We need the right half of a cargo drone's hull, 150 a year. Measured aft from the nose (y) and up from the ground it stands on (z), it meets its mirror-image half on the centre plane and the tail cone at y 965. Inside stand frames at y 259, 465 and 713, and batteries 90 wide. Through its side pass two sleeves, 22 in diameter at y 522, z 249 and 14 at y 612, z 246, and at y 578, z 248 the leads of a 32 × 12 plug, which sits outside the skin in the wing root's fairing. A top cover lies on an edge at z 274 from y 465 to 665 and falls 6° ahead of that. A belly door 210 long, centred at y 585, lies below z 164 and rises 6.6° aft. A leg 30 × 5 leaves at y 368, z 133.5, and a latch joins the cone at z 221. Cooling air, an aerial, a stop button and the cone's screw need holes, and the holder of an airspeed probe, 7.5 in diameter, passes through the tip of the nose at z 198. Frames carry the main loads; it stands in the sun.

The frames carry the packs, wing and legs, so this half has to hold a smooth shape and tie the frames together. At 150 a year, ABS sheet formed in a female mould suits it: the tool has one side, and the outer face takes the mould's finish. Bare ABS grows brittle in the sun, so the outside is then painted white.

The wall is 1.2 mm. The half is 97 mm deep at its widest, which leaves room for leads beside the batteries. Its rim has a slope of 0.05 as draft, so the shell leaves the mould.

Every large opening is routed sideways after forming, in one direction. That covers the cover's edge, the belly door, the leg's slot and a notch for the tail latch. The sleeves get 0.12 mm all round for adhesive, so their holes are 22.24 and 14.24 mm. Holes that enter the curved skin at other angles are drilled in a jig: a 14 mm air inlet under the chin, and those for the aerial, the button and the tail's screw. The last two lie on the centre plane, so they are drilled with both halves clamped together in the jig.

The part in CadQuery (millimetres):

```python
"""Fuselage right."""

import math
import cadquery as cq

HULL_WALL = 1.2
SEAM = 0.1  # half the bond line between two half shells
BOND = 0.12  # bond line between a frame and its skin
LEAN = 0.05  # draft at the rim of a half shell, as a slope
PAST = 0.6  # how far a hollow runs past the rim of its half shell
HULL = [(-3, 2, 200, 196, 2), (0, 6, 204, 192, 2), (4, 12, 210, 188.5, 2), (10, 19, 216, 185, 2.1), (20, 28, 225, 180, 2.2),
        (40, 42, 240, 173, 2.3), (70, 56, 256, 162, 2.3), (100, 67, 268, 154, 2.3), (150, 80, 285, 141, 2.3), (200, 89, 297, 131, 2.3),
        (300, 97, 311, 120, 2.3), (420, 96, 317, 120, 2.3), (540, 88, 308, 128, 2.3), (660, 75, 290, 143, 2.3), (800, 57, 272, 161, 2.3),
        (950, 42, 257, 174, 2.3), (1150, 32, 243, 181, 2.2), (1400, 28, 238, 182, 2)]
HULL_STATIONS = (-3, 0, 4, 10, 20, 35, 55, 80, 110, 150, 200, 260, 330, 400, 470, 540, 620, 700, 790, 880, 980, 1080, 1180, 1290, 1400)
TAIL_JOINT_Y = 965
CUTTER_R = 1.6
MAIN_Y = 465
INLET, INLET_AT, INLET_WAY = 14, (22, 95, 158), (0.25, -0.28, -0.93)  # cooling air comes in under the chin
SILL_Z = 274
SILL_KNEE_Y = MAIN_Y
SILL_RAKE = 6
COVER_TAIL_Y, COVER_TAIL_RADIUS = 665, 50  # where the edge sweeps up over the back
CARGO_SILL = (585, 164, 6.6)  # y, z, tilt
CARGO_LENGTH = 210
ARMING_Y, ARMING_HOLE, AERIAL_AT, AERIAL_HOLE = 931, 8, (-18, 913), 5.2
LEG_Z = 133.5
LEG_Y = 368
JOINERS = ((522, 249, 20), (612, 246, 12))  # y, z, diameter
SLEEVE_WALL = 1
ROOT_PLUG = (32, 12)
ROOT_PLUG_AT = (578, 248)
DRAW_Z = 190
DRAW_ANGLE = 30
DRAW_BORE = 8.5
LATCH = (45, 22, 8)
TAIL_LATCH = (41, 221, 4.3)
CUT = 120  # how far the router reaches on each side of the centre plane


def blend(rows, at):
    """The row at that place, on smooth curves that never overshoot the given rows."""
    steps = [b[0] - a[0] for a, b in zip(rows, rows[1:])]
    k = min(max(sum(row[0] <= at for row in rows) - 1, 0), len(steps) - 1)
    t, h, row = (at - rows[k][0]) / steps[k], steps[k], []
    for column in list(zip(*rows))[1:]:
        rates = [(b - a) / step for a, b, step in zip(column, column[1:], steps)]
        slopes = [rates[0], *(2 * p * q / (p + q) if p * q > 0 else 0 for p, q in zip(rates, rates[1:])), rates[-1]]
        row.append((1 + 2 * t) * (1 - t) ** 2 * column[k] + t * (1 - t) ** 2 * h * slopes[k] + t * t * (3 - 2 * t) * column[k + 1] + t * t * (t - 1) * h * slopes[k + 1])
    return row


def arch(middle, half, high, fullness):
    """Points and outward normals at even steps over half a full oval, as (across, up)."""
    fine = []
    for k in range(241):
        turn = k * math.pi / 240
        rise = math.sin(turn) ** (2 / fullness) if 0 < k < 240 else 0
        fine.append(complex(middle + (half - LEAN * high * rise) * math.copysign(abs(math.cos(turn)) ** (2 / fullness), math.cos(turn)), high * rise))
    run = [0]
    for a, b in zip(fine, fine[1:]):
        run.append(run[-1] + abs(b - a))
    spots = [(fine[0], complex(1, LEAN))]
    for k in range(1, 12):
        far = run[-1] * k / 12
        i = sum(r <= far for r in run) - 1
        spots.append((fine[i] + (fine[i + 1] - fine[i]) * (far - run[i]) / (run[i + 1] - run[i]), (fine[i + 2] - fine[i - 1]) * -1j))
    spots.append((fine[-1], complex(-1, LEAN)))
    return [(cq.Vector(spot.real, spot.imag), cq.Vector(out.real, out.imag).normalized()) for spot, out in spots]


def hull_arch(y):
    half_width, top, bottom, fullness = blend(HULL, y)
    return arch((top + bottom) / 2, (top - bottom) / 2, half_width, fullness)


def hull_edge(y, inset=0, past=0):
    """The arch of the hull at y, inset square to the skin, with its ends running past the rim."""
    points = []
    for (spot, out), (before, _), (after, _) in zip(hull_arch(y), hull_arch(y - 0.5), hull_arch(y + 0.5)):
        points.append(spot - out * (inset * math.hypot(1, (after - before).dot(out))))
    first, last = points[0], points[-1]
    points[0] = cq.Vector(first.x + LEAN * (first.y + past), -past)
    points[-1] = cq.Vector(last.x - LEAN * (last.y + past), -past)
    step = (points[1] - points[0]).Length
    ways = [cq.Vector(way * step, 0, -LEAN * step) for way in (1, -1)]
    return cq.Edge.makeSpline([cq.Vector(p.y, y, p.x) for p in points], tangents=ways, parameters=list(range(13)), scale=False)


def hull_half(inset=0, past=0):
    """The left half of fuselage and tail cone, from the centre plane out."""
    sections = []
    for y in HULL_STATIONS[bool(inset):]:
        curve = hull_edge(y, inset, past)
        sections.append(cq.Wire.assembleEdges([curve, cq.Edge.makeLine(curve.endPoint(), curve.startPoint())]))
    return cq.Workplane(obj=cq.Solid.makeLoft(sections))


def window(left, right, low, high, radius):
    """A cutter for a rectangle between these limits in y and z, with round corners."""
    return (
        cq.Workplane("XY")
        .box(2 * CUT, right - left, high - low)
        .edges("|X")
        .fillet(radius)
        .translate((0, (left + right) / 2, (low + high) / 2))
    )


def over_sill():
    """All that lies above the edge on which the top cover lies."""
    end = (COVER_TAIL_Y + COVER_TAIL_RADIUS, SILL_Z + COVER_TAIL_RADIUS)
    return (
        cq.Workplane("YZ")
        .moveTo(*end)
        .lineTo(0, end[1])
        .lineTo(0, SILL_Z - SILL_KNEE_Y * math.tan(math.radians(SILL_RAKE)))
        .lineTo(SILL_KNEE_Y, SILL_Z)
        .lineTo(COVER_TAIL_Y, SILL_Z)
        .tangentArcPoint(end, relative=False)
        .close()
        .extrude(CUT, both=True)
    )


def top_point(x, y):
    """Where the hull's back is at x, y."""
    half_width, top, bottom, fullness = blend(HULL, y)
    rise = abs(x) / half_width
    return cq.Vector(x, y, (top + bottom) / 2 + ((top - bottom) / 2 - LEAN * abs(x)) * (1 - rise ** fullness) ** (1 / fullness))


def fuselage_drilling(side):
    """The holes that are drilled in a jig: place on the skin, way in, diameter, and how far the drill cuts on each side of the skin."""
    x, y, z = INLET_AT
    down = cq.Vector(0, 0, -1)
    draw_way = cq.Vector(0, math.cos(math.radians(DRAW_ANGLE)), math.sin(math.radians(DRAW_ANGLE)))
    holes = [(cq.Vector(side * x, y, z), cq.Vector(-side * INLET_WAY[0], -INLET_WAY[1], -INLET_WAY[2]), INLET, 8),
             (top_point(0, ARMING_Y), down, ARMING_HOLE, 8),
             (cq.Vector(0, TAIL_JOINT_Y, DRAW_Z) - draw_way * 35, draw_way, DRAW_BORE, 16)]
    if side * AERIAL_AT[0] > 0:
        holes.append((top_point(*AERIAL_AT), down, AERIAL_HOLE, 8))
    return holes


def fuselage_shell():
    length = TAIL_JOINT_Y - SEAM - 0.05
    span = cq.Workplane("XY").box(400, length, 400).translate((0, 0.05 + length / 2, 200))
    return hull_half().cut(hull_half(HULL_WALL, PAST)).intersect(span)


def fuselage_routed():
    """The shell with everything that is routed out of a fuselage half."""
    sill_y, sill_z, tilt = CARGO_SILL
    cargo = (
        window(-CARGO_LENGTH / 2, CARGO_LENGTH / 2, -45, 0, CUTTER_R)
        .rotate((0, 0, 0), (1, 0, 0), tilt)
        .translate((0, sill_y, sill_z))
    )
    leg = window(LEG_Y - 25, LEG_Y + 17, LEG_Z - 7, LEG_Z + 3.5, 2)
    # the notch for a latch housing, ahead of the joint
    z, half_notch = TAIL_LATCH[1], LATCH[1] / 2 + BOND
    notch = window(TAIL_JOINT_Y - LATCH[0] - 0.4, TAIL_JOINT_Y + 8, z - half_notch, z + half_notch, CUTTER_R)
    plug = (
        cq.Workplane("YZ")
        .center(*ROOT_PLUG_AT)
        .slot2D(ROOT_PLUG[0], ROOT_PLUG[1] + 2)
        .extrude(CUT, both=True)
    )
    routed = fuselage_shell().cut(over_sill()).cut(cargo).cut(leg).cut(notch).cut(plug)
    for y, z, diameter in JOINERS:
        routed = routed.cut(
            cq.Workplane("YZ").center(y, z).circle(diameter / 2 + SLEEVE_WALL + BOND).extrude(CUT, both=True)
        )
    return routed


side = -1

half = fuselage_routed().mirror("YZ")
for at, way, diameter, reach in fuselage_drilling(side):
    half = half.cut(cq.Workplane(cq.Plane(origin=at, normal=way)).circle(diameter / 2).extrude(reach, both=True))

result = half
```
